House the main propeller's motor and reducer. It is filled with oil at sea pressure, 0.3 bar over at most. Two a year.

Distances are from the fore face. The stator, 115 mm across, is bonded in at 28 to 78 mm; its windings reach 6.5 mm further. A 35 × 10 mm ball bearing sits at 87 to 97 mm. The reducer, 115 mm across, comes from aft, bears at 104 mm, and is held by four M6 screws from the fore side on a 30 mm radius.

An end cap closes each end, at 0 and 200 mm, with an O-ring in a 118 mm bore, up to 16 mm deep, and six M6 screws. Outside is a steel sleeve of 152.4 mm bore. Four M8 screws through it, 65 mm from the fore face, carry 790 N of thrust and up to 80 N m. The motor sheds about 450 W.

Oil at sea pressure relieves the walls of depth, so I can choose the metal for heat and turning. 6061 carries the motor's 450 W to the sea well, and the piece is turned from bar, 152 mm across to slide into the sleeve.

One web between 87 and 104 mm seats the bearing and carries the reducer. The bearing's seat is bored from the stator's side, so shaft and stator share an axis. Behind the stator a 2 mm shoulder sets its place, and the web clears the windings by 2.5 mm. The bonded bores have 0.025 mm a side for the compound.

Walls are 18.5 mm thick because of the screws. The M6 threads, 15 mm deep on a 67.5 mm radius, stand midway between mouth and outside. The M8 holes are threaded for 11.5 mm and end blind, about 2 mm short of the bore, so no oil leaks past them.

CAD program (CadQuery, mm):

```python
"""Motor housing."""

import cadquery as cq

PITCH = {3: 0.5, 4: 0.7, 5: 0.8, 6: 1, 8: 1.25, 10: 1.5, 12: 1.75, 16: 2, 24: 3}
CORE = {3: 2.5, 4: 3.3, 5: 4.2, 6: 5, 8: 6.8, 10: 8.5, 12: 10.2, 16: 14, 24: 21}  # tap drills
CLEAR = {3: 3.4, 4: 4.5, 5: 5.5, 6: 6.6, 8: 9, 10: 11, 12: 13.5, 16: 17.5}
HOUSING_R = 76
HOUSING_FORE = -135
HOUSING_LEN = 200
MAIN_BORE = 118
MAIN_SCREW_R = 67.5
REDUCER_Z = 104
REDUCER_SCREW_R = 30
MAIN_MOTOR_OD = 115
MAIN_MOTOR_STACK = 50
MAIN_MOTOR_Z = 28
BOND = 0.025


def turned(*points):
    """A round piece from half of its section, as (radius, z)."""
    return cq.Workplane("XZ").polyline(points).close().revolve(360, (0, 0, 0), (0, 1, 0))


def tap(d, depth):
    """Blind threads; the core hole runs on for two and a half pitches."""
    core, floor = CORE[d] / 2, -depth - 2.5 * PITCH[d]
    return turned((0, 0), (d / 2, 0), (d / 2, -depth), (core, -depth), (core, floor), (0, floor - 0.6 * core))


r, mouth = MAIN_MOTOR_OD / 2 + BOND, MAIN_BORE / 2
end = MAIN_MOTOR_Z + MAIN_MOTOR_STACK
seat = 17.5 + BOND

housing = turned(
    (HOUSING_R - 1, 0),
    (HOUSING_R, 1),
    (HOUSING_R, HOUSING_LEN - 1),
    (HOUSING_R - 1, HOUSING_LEN),
    (mouth + 1.5, HOUSING_LEN),
    (mouth, HOUSING_LEN - 1.5),
    (mouth, HOUSING_LEN - 17),
    (r, HOUSING_LEN - 18.5),
    (r, REDUCER_Z),
    (14.5, REDUCER_Z),
    (14.5, 97),
    (seat, 97),
    (seat, 87.5),
    (seat + 0.5, 87),
    # the bore behind the stator, from the bearing's seat to the stator's shoulder
    (r - 2, end + 9),
    (r - 2, end),
    (r, end),
    (r, 18.5),
    (mouth, 17),
    (mouth, 1.5),
    (mouth + 1.5, 0),
)

# main screws, in both ends
main_tap = tap(6, 15).val()
for z, way in ((0, -1), (HOUSING_LEN, 1)):
    housing = (
        housing.copyWorkplane(cq.Workplane(cq.Plane((0, 0, z), (1, 0, 0), (0, 0, way))))
        .polarArray(MAIN_SCREW_R, 30, 360, 6)
        .eachpoint(lambda loc: main_tap.moved(loc), useLocalCoordinates=True, combine="cut")
    )

# sleeve screws, from the side
sleeve_tap = tap(8, 11.5).rotate((0, 0, 0), (0, 1, 0), 90).translate((HOUSING_R, 0, -70 - HOUSING_FORE))
for angle in (45, 135, 225, 315):
    housing = housing.cut(sleeve_tap.rotate((0, 0, 0), (0, 0, 1), angle))

# reducer screws
housing = (
    housing.copyWorkplane(cq.Workplane("XY", origin=(0, 0, REDUCER_Z)))
    .polarArray(REDUCER_SCREW_R, 45, 360, 4)
    .hole(CLEAR[6], 17)
)

result = housing
```
